Design the outer tube of an electric cylinder, 180 a year. Datum: its lower end, on the screw's axis.

- The ends are 658 mm apart. At each, a 110 mm square part with a 95.9 mm pilot is held by four M8 screws on an 89 mm square; the lower ones reach 18.5 mm in and hold their part down against a pull of up to 36 kN.
- A piston with plastic guide bands, 95.75 mm across, slides inside. Two opposite keys, 12 mm wide and reaching 51 mm from the axis, stop it turning against 70 N m.
- Two standard T-slot cylinder switches sit along one side, square to the keys, and must be adjustable along the stroke.
- A grease port and a breather, both M8 x 1, are on opposite sides at 323 mm.
- On one key side, a motor comes within 56 mm of the axis.
- An overrun pulls on the ends with about 20 kN.
- Indoors.

The bore, keyways, switch slots and screw holes all run lengthwise, so one extrusion die can form them. The need is about 118 m of profile a year, enough to justify a die, and 6063 extrudes such sections well.

The section is 110 mm square, 1 mm clear of the motor. Its corners have room for the screw ports, tapped 34 mm deep from each end, with no tie rods outside. The bore is extruded at 95.4 mm and honed to 96 for the sliding bands.

The keyways are 12.4 mm wide and reach 51.5 mm from the axis, leaving 3.5 mm of wall. Two T-slots, 28 mm apart, leave 2.6 mm to the bore. One port fits between them on the centre line; the other is on the opposite face. These thin places are acceptable because the leg's thrust doesn't run up the barrel: a pull of 36 kN enters only the four lower threads, 9 kN each. An overrun of 20 kN on about 4,500 mm² is only some 4 MPa.

CAD program (CadQuery, mm):

```python
"""Barrel. Its lower end, the brief's datum, is at z = 182; z runs up the screw's axis."""

import cadquery as cq

BARREL_W, BARREL_R, BARREL_Z, BARREL_TOP = 110, 10, 182, 840
BARREL_BORE = 96
KEYWAY_W = 12.4
KEYWAY_TO = 51.5
TIE = 89  # four M8 on this square, in the corners of the extrusion
TIE_THREAD = 34
SLOT_X, SLOT_MOUTH, SLOT_W, SLOT_LIP, SLOT_DEEP = 14, 4.4, 6.4, 1, 5.6  # T-slots for cylinder switches
LINE_X, LINE_W = 39, 2.4  # fine grooves along each face
PORT_Z = 505  # grease port on one side, breather on the other; the nut's nipple passes it at 220 of the stroke
PORT_D = 8
PITCH = {3: 0.5, 4: 0.7, 5: 0.8, 6: 1, 8: 1.25, 10: 1.5, 12: 1.75, 16: 2}


def square(width, length=None):
    """The four corners of a centred rectangle."""
    return [(x * width / 2, y * (length or width) / 2) for x, y in ((-1, -1), (1, -1), (1, 1), (-1, 1))]


def tap_drill(size):
    return round(size - PITCH[size] + 0.001, 1)


SLOT_OUTLINE = [(-SLOT_W / 2, -SLOT_DEEP), (SLOT_W / 2, -SLOT_DEEP), (SLOT_W / 2, -SLOT_LIP), (SLOT_MOUTH / 2, -SLOT_LIP), (SLOT_MOUTH / 2, 0), (-SLOT_MOUTH / 2, 0), (-SLOT_MOUTH / 2, -SLOT_LIP), (-SLOT_W / 2, -SLOT_LIP)]


def barrel_section(hollow=BARREL_BORE):
    return (
        cq.Sketch()
        .rect(BARREL_W, BARREL_W)
        .vertices()
        .fillet(BARREL_R)
        .reset()
        .circle(hollow / 2, mode="s")
        .rect(2 * KEYWAY_TO, KEYWAY_W, mode="s")
        .push(square(TIE))
        .circle(tap_drill(8) / 2, mode="s")
        .reset()
        .push([(side * SLOT_X, BARREL_W / 2) for side in (-1, 1)])
        .polygon(SLOT_OUTLINE + SLOT_OUTLINE[:1], mode="s")
        .reset()
        .push(square(2 * LINE_X, BARREL_W) + square(BARREL_W, 2 * LINE_X))
        .regularPolygon(LINE_W / 2, 4, mode="s")
        .reset()
    )


barrel = (
    cq.Workplane("XY", origin=(0, 0, BARREL_Z))
    .placeSketch(barrel_section())
    .extrude(BARREL_TOP - BARREL_Z)
)

for z in (BARREL_Z, BARREL_TOP - TIE_THREAD):
    threads = cq.Workplane("XY", origin=(0, 0, z)).pushPoints(square(TIE)).circle(8 / 2).extrude(TIE_THREAD)
    barrel = barrel.cut(threads)

ports = cq.Workplane("XZ", origin=(0, 0, PORT_Z)).circle(PORT_D / 2).extrude(BARREL_W / 2, both=True)
result = barrel.cut(ports)
```
